Top cover of a mains-powered tube heater; it carries lid and controls. Millimetres from the bench: x forward, y across, z up.

- Tub: rim 191.2 x 181.2 at z 39.5; 2.9 mm screws rise at (-77.5, ±60, 62) and (64, ±71.7, 37).
- Block: top 82 x 136, z 79.5, centred on x -23, 99 °C, in sponge squeezed to 3.5.
- Hinges: seats at z 80; M3 bolts at x -78.5, y ±20.5, ±45.5; 88 N upward.
- Open lid lands at x -94, z 85.5.
- Catch: 7 x 35 x 6, underside z 70.1, screws (32.1, ±13.5), 102 N upward. Its tongue needs 18 width to z 66.
- Panel: 21° slope through (61.5, 0, 53.6). At (y, upslope): display 61 x 18.5 (-24.5, 0); 8.4 keys (-44.5/-24.5/-4.5, -22.5); lamp 3 (18, 0); switch 22 x 19.4 (43, 0). A 0.25 film, 140 x 52, lies flush in the panel, cut out at the same places; a 65 x 22.5 x 1 window is glued under it at the display.
- Display screws: 75 x 31 apart, 9 below panel.
- No spills inside; 1,500 yearly.

The cover holds mains parts and frames a hot block, so I mould it in PC-ABS V0 with a 2.5 mm wall. To save the cost of side actions, everything must leave the mould vertically. The upper walls lean 3.5°, and the panel's slope lets the two halves meet inside its holes. The edges of the film's recess lean back 22° from square, as those of the window's recess do. Square to the panel, the upper edge would overhang by 0.09 mm and catch. The lean widens the gap round the film from 0.2 mm at its underside to 0.3 mm at its face.

The display's posts stand upright for the same reason. Their screw holes must be square to the panel, so they are drilled after moulding.

The deck opening is 89 x 143 mm, which leaves the sponge its 3.5 mm, and it flares below to lead the sponge in. The catch and its tongue sit in a blind pocket with 1.6 mm walls, so a spill stays where it can be wiped up. The pocket is tied to the front wall.

Loose keys would let spills in, as their 9.1 mm holes leave a gap of 0.35 mm all round. I therefore ask the keys' designer to make them the three 8.4 mm caps of one silicone mat, 0.5 mm thick round the caps. Before the control board goes in, the mat is glued under the panel with neutral-cure silicone, in a 2 mm band that starts 2 mm outside each hole. Towards the display the mat must end with that band, 8.55 mm from the keys' centres, because the display's body starts at 9 mm. The lamp would leak too, as it stands loose in a 3.5 mm hole. Once it is in place, it gets a bead of clear neutral-cure silicone all round, laid on the film.

Bosses under the hinge seats take the bolts and have gussets to the rear wall. Four ribs outside that wall rise to z 85.5 and stop the open lid. A lip 1.6 mm thick laps 3 mm over the tub.

CAD program (build123d, mm):

```python
"""Upper shell."""

import functools
import math
from build123d import *

sin, cos, tan = (lambda a, f=f: f(math.radians(a)) for f in (math.sin, math.cos, math.tan))
UP = (Align.CENTER, Align.CENTER, Align.MIN)
FLIP = Rot(180, 0, 0)
CUT = Mode.SUBTRACT
CASE = dict(front=98, front_r=540, rear=-97, rear_r=1500, half=92.5, widest=8, side_r=390, corners=(12, 10))
WALL = 2.5
LIP_Z = 36.5
SEAM = 39.5
LEDGE = 42
DECK = 79.5
LIP, LEAN = 1.7, 3.5
TURRET, TURRET_R, BLEND, SLOPE = 40, 500, 5, 21
PANEL = Plane((61.5, 0, 53.6), (0, 1, 0), (sin(SLOPE), 0, cos(SLOPE)))
BOSS, PILOT, CLEAR = 6.2, 2.3, 3.4  # for 2.9 mm and M3 screws
WASHER = (3.2, 7, 0.5)
TOWERS = [(x, s * y, z) for x, y, z in ((-77.5, 60, 62), (64, 71.7, 37)) for s in (-1, 1)]
FILM, PANE = 0.25, 1
DISPLAY_X, WINDOW = -24.5, (61, 18.5)
KEYS = [(DISPLAY_X + 20 * k, -22.5) for k in (-1, 0, 1)]
KEY_D = 8.4
LAMP = (18, 0)
LAMP_D = 3
SWITCH = (43, 0)
SWITCH_CUT = (22, 19.4)
LCD_Z = -9
LCD_HOLES = [(DISPLAY_X + x, y) for x in (-37.5, 37.5) for y in (-15.5, 15.5)]
LCD_POSTS, LCD_PILOT = [PANEL * Pos(*at, LCD_Z) for at in LCD_HOLES], (1.7, 7.2)
BLOCK_X = -23
BLOCK_TOP = (82, 136)
TOP_R = 4
COLLAR_GAP = 3.5
RIM_Z = DECK + 0.5
LEAF, PIN_D, HINGE_Y = 2, 4, (-33, 33)
DECK_LEAF, LID_LEAF = (34, (7.5, 12.5), PIN_D / 2, 17.5), (16, (10, 4.5), PIN_D / 2 + 0.15, 14)  # width, screws at, knuckle's inside radius, length
LEAF_BOLT_Z = DECK - 6.5
HINGE = Vector(-86, 0, RIM_Z + LEAF + PIN_D / 2)
HEEL_Z = HINGE.Z + 1.55
PIVOT = Vector(27.8, 0, 19)
RELEASE = 10
TONGUE_W = 16
TONGUE_R = 1.6
EYE = (11, 23.5, 29)
TONGUE_AT = Pos(PIVOT) * Rot(0, -RELEASE, 0)
BITE = (Pos(0, 0, RIM_Z + 0.3) * TONGUE_AT * Pos(-TONGUE_R, 0, -EYE[2])).position  # where the latched eye bears under the tooth
CATCH = (7, 35, 6)
TOOTH = 2.7
HOOK = 8
CATCH_AT, CATCH_HOLES = Pos(BITE.X - TOOTH, 0, BITE.Z - TOOTH * tan(HOOK)), [(3.5, -13.5), (3.5, 13.5)]
SLOT_X, SLOT_W, SLOT_Z, SLOT_WALL = (24.4, 36), TONGUE_W + 2, 65.3, 1.6  # the blind pocket for tongue and catch keeps spills out of the case


def plan(z, inset, front, front_r, rear, rear_r, half, widest, side_r, corners):
    """The outline of a shell at height z, set in by inset."""
    side, points = Vector(widest, half - side_r), []
    for middle, radius, corner, way in ((front - front_r, front_r, corners[0], 1), (rear + rear_r, rear_r, corners[1], -1)):
        end = Vector(middle, 0)
        a, b, c = side_r - inset - corner, radius - inset - corner, (end - side).length
        out = (end - side).normalized().rotate(Axis.Z, -way * math.degrees(math.acos((a * a + c * c - b * b) / (2 * a * c))))
        centre = side + out * a
        along = (centre - end).normalized()
        points += [end + Vector(way * (radius - inset), 0), *(centre + v.normalized() * corner for v in (along, along + out, out))][::way]
    points = [*points[:4], side + Vector(0, side_r - inset), *points[4:]]
    ring = [(p.X, p.Y, z) for p in points] + [(p.X, -p.Y, z) for p in points[-2::-1]]
    nose = Edge.make_line(ring[15], ring[1]) if front_r > 1e4 else Edge.make_three_point_arc(ring[15], ring[0], ring[1])
    return Face(Wire([*(Edge.make_three_point_arc(*ring[k:k + 3]) for k in range(1, 14, 2)), nose]))


def post(d, height, draft=0.6, mode=Mode.ADD):
    """A drafted round, d across where it starts; it rises, or hangs if height is negative."""
    Cone(d / 2, d / 2 + abs(height) * tan(draft), abs(height), rotation=(180 * (height < 0), 0, 0), align=UP, mode=mode)


def turned(*profile):
    """A solid of revolution about z from points (r, z) or (r, z, corner radius)."""
    with BuildPart() as part:
        with BuildSketch(Plane.XZ) as section:
            Polygon(*[p[:2] for p in profile], align=None)
            for r, z, corner in (p for p in profile if len(p) > 2):
                fillet(section.vertices().sort_by_distance((r, z))[0], corner)
        revolve(axis=Axis.Z)
    return part.part


def pilot(depth):
    """Cuts a cored hole for a tapping screw."""
    post(PILOT + 0.1, depth, -0.55, CUT)


def drilled(d, depth):
    """A blind hole down from z = 0, with the drill's point."""
    return turned((0, 0), (0, -depth - d / 2 / tan(59)), (d / 2, -depth), (d / 2, 0))


def slab(x, y, z, corner, holes=(), d=CLEAR, taper=0):
    """A plate on z = 0 with round corners and holes."""
    with BuildPart() as part:
        with BuildSketch():
            RectangleRounded(x, y, corner)
            for at in holes:
                with Locations(at):
                    Circle(d / 2, mode=CUT)
        extrude(amount=z, taper=taper)
    return part.part


def console_x(z, back, wall):
    """The upper shell's front at height z: up the slope, round the blend and up the deck's wall, which lies back from its middle."""
    r = BLEND + wall
    upright = lambda z: TURRET - back + (DECK - z) * tan(LEAN) - wall
    slope = lambda z: PANEL.origin.X + (PANEL.origin.Z - z) / tan(SLOPE) - wall / sin(SLOPE)
    mid = (slope(0) + r / sin(SLOPE) - upright(0) - r / cos(LEAN)) / (1 / tan(SLOPE) - tan(LEAN))
    if z < mid - r * cos(SLOPE):
        return slope(z)
    return upright(z) if z > mid - r * sin(LEAN) else upright(mid) + r / cos(LEAN) - math.sqrt(r * r - (mid - z) ** 2)


@functools.cache
def top_form(wall):
    """The upper shell above its lip, or what lies wall inside it."""
    def level(z, corner=14):
        inset, chord = 2 + wall + (z - LEDGE) * tan(LEAN), 70**2 / 2
        x, edge = (console_x(z, back, wall) for back in (0, chord / TURRET_R))
        return plan(z, inset, **CASE | dict(front=x + inset, front_r=chord / max(x - edge, 0.01), corners=(corner - wall, 8 - wall)))

    blend = [level(z - wall * (69 - z) / 9) for z in (60, 60.6, 61.3, 62.1, 63.1, 64.5, 66.2, 68)]
    with BuildPart() as form:
        loft([level(LEDGE - wall, 20), blend[0]], ruled=True)
        loft(blend)
        loft([blend[-1], level(DECK - wall)], ruled=True)
        fillet(form.edges().group_by(Axis.Z)[-1], 2.2 - wall / 2)
    return form.part


def overlay_outline(gap=0):
    top, upper, side, lower, bottom = (0, 18.5 + gap), (70 + gap, 21 + gap), (68 + gap, -4), (63.5 + gap, -27.5 - gap), (0, -31.5 - gap)
    with BuildSketch() as outline:
        with BuildLine():
            ThreePointArc(upper, side, lower)
            mirror(about=Plane.YZ)
            for (x, y), middle in ((upper, top), (lower, bottom)):
                ThreePointArc((x, y), middle, (-x, y))
        make_face()
        fillet(outline.vertices(), 8 + gap)
    return outline.sketch


def hinge_screws(leaf):
    return [(HINGE.X + leaf[1][0], y + s * leaf[1][1]) for y in HINGE_Y for s in (-1, 1)]


def latch_pocket(wall):
    """The pocket in the deck, or that with its wall."""
    with BuildPart() as pocket:
        with Locations((sum(SLOT_X) / 2, 0, DECK + 1)):
            for width, floor in ((CATCH[1] + 0.8, CATCH_AT.position.Z), (SLOT_W, SLOT_Z)):
                add(slab(SLOT_X[1] - SLOT_X[0] + 2 * wall, width + 2 * wall, floor - wall - DECK - 1, 0.6 + wall, taper=0.55))
    return pocket.part


def panel_holes(mode, lamp_hole, *switch_hole):
    with Locations((DISPLAY_X, 0)):
        RectangleRounded(*WINDOW, 1.5, mode=mode)
    with Locations(KEYS):
        Circle(KEY_D / 2 + 0.35, mode=mode)  # the keys' silicone mat, glued under the panel, seals these
    with Locations(LAMP):
        Circle(lamp_hole / 2, mode=mode)  # sealed by a bead of silicone on the film
    with Locations(SWITCH):
        RectangleRounded(*switch_hole, mode=mode)


as_moulded = False

catch_bosses = [CATCH_AT * Pos(at) for at in CATCH_HOLES]
hinge_bosses = [(*at, LEAF_BOLT_Z) for at in hinge_screws(DECK_LEAF)]
opening = (*(size + 2 * COLLAR_GAP for size in BLOCK_TOP), TOP_R + COLLAR_GAP)
with BuildPart() as room:
    add(top_form(WALL))
    loft([plan(z, inset, **CASE | dict(corners=(10.3, 8.3))) for z, inset in ((LIP_Z - 1, LIP - 0.1), (SEAM, LIP))])
    with Locations(TOWERS):
        post(BOSS, 20, mode=CUT)
    with Locations(hinge_bosses):
        post(WASHER[1] + 0.4, 10, mode=CUT)
    with Locations([(x - 8, y, z + 0.5) for x, y, z in hinge_bosses]):  # gussets to the rear wall
        add(slab(12, 1.8, 9, 0.5, taper=-0.6), mode=CUT)
    add(latch_pocket(SLOT_WALL), mode=CUT)
    with Locations((SLOT_X[1] + 1, 0, DECK)):  # the pocket joins the front wall
        add(slab(6, CATCH[1] + 4.4, CATCH_AT.position.Z - SLOT_WALL - DECK, 0.5, taper=0.55), mode=CUT)
    with Locations([at * Pos(0, 0, -12.5) for at in catch_bosses]):
        post(BOSS, 12.5, mode=CUT)
    for at in LCD_POSTS:  # upright, so that they leave the mould
        for z, width in ((0, 4.8), (8, 5.1)):
            with BuildSketch(Pos(0, 0, z) * at * Pos(0, -1.4)):
                SlotCenterToCenter(2.8, width, 90)
        loft(mode=CUT)
with BuildPart() as shell:
    loft([plan(LIP_Z, 0, **CASE), plan(LEDGE, 0.15, **CASE)])
    fillet(shell.edges().group_by(Axis.Z)[-1], 1.2)
    add(top_form(0))
    with Locations([(HINGE.X + DECK_LEAF[3] / 2, y, RIM_Z) for x, y, z in hinge_bosses]):  # hinge seats
        add(slab(DECK_LEAF[3], 8.5, -1, 0.5))
    with Locations([(CASE["rear"] + 3.2, y, LEDGE - 1.5) for x, y in hinge_screws(LID_LEAF)]):  # ribs whose tops stop the open lid
        add(slab(5.8, 3.2, HEEL_Z - LEDGE + 1.5, 0.8, taper=0.55))
    add(room.part, mode=CUT)
    with BuildSketch(Pos(BLOCK_X, 0, DECK - 1)) as mouth:
        RectangleRounded(*opening)
    extrude(amount=2, mode=CUT)
    extrude(mouth.sketch, 1 - WALL, taper=-39, mode=CUT)  # leads the collar in
    add(latch_pocket(0), mode=CUT)
    with Locations(catch_bosses):
        pilot(-10.8)
    for at in TOWERS:
        with Locations(at):
            pilot(12 if at[2] < SEAM else DECK - 1.7 - at[2])
    with Locations(hinge_bosses):
        post(CLEAR, RIM_Z - LEAF_BOLT_Z, -0.55, CUT)
    if not as_moulded:
        add([at * FLIP * drilled(*LCD_PILOT) for at in LCD_POSTS], mode=CUT)
    with BuildSketch(PANEL.offset(-FILM)):
        add(overlay_outline(0.2))
    extrude(amount=1.5, taper=-SLOPE - 1, mode=CUT)  # leans back, so that the upper edge leaves the mould
    with Locations(PANEL * Pos(DISPLAY_X, 0, -FILM - PANE)):
        add(slab(WINDOW[0] + 4.4, WINDOW[1] + 4.4, 2, 1, taper=-SLOPE - 1), mode=CUT)
    with BuildSketch(PANEL):
        panel_holes(Mode.ADD, LAMP_D + 0.5, *SWITCH_CUT, 0.4)
    extrude(amount=-WALL - 0.5, mode=CUT)

result = shell.part
```
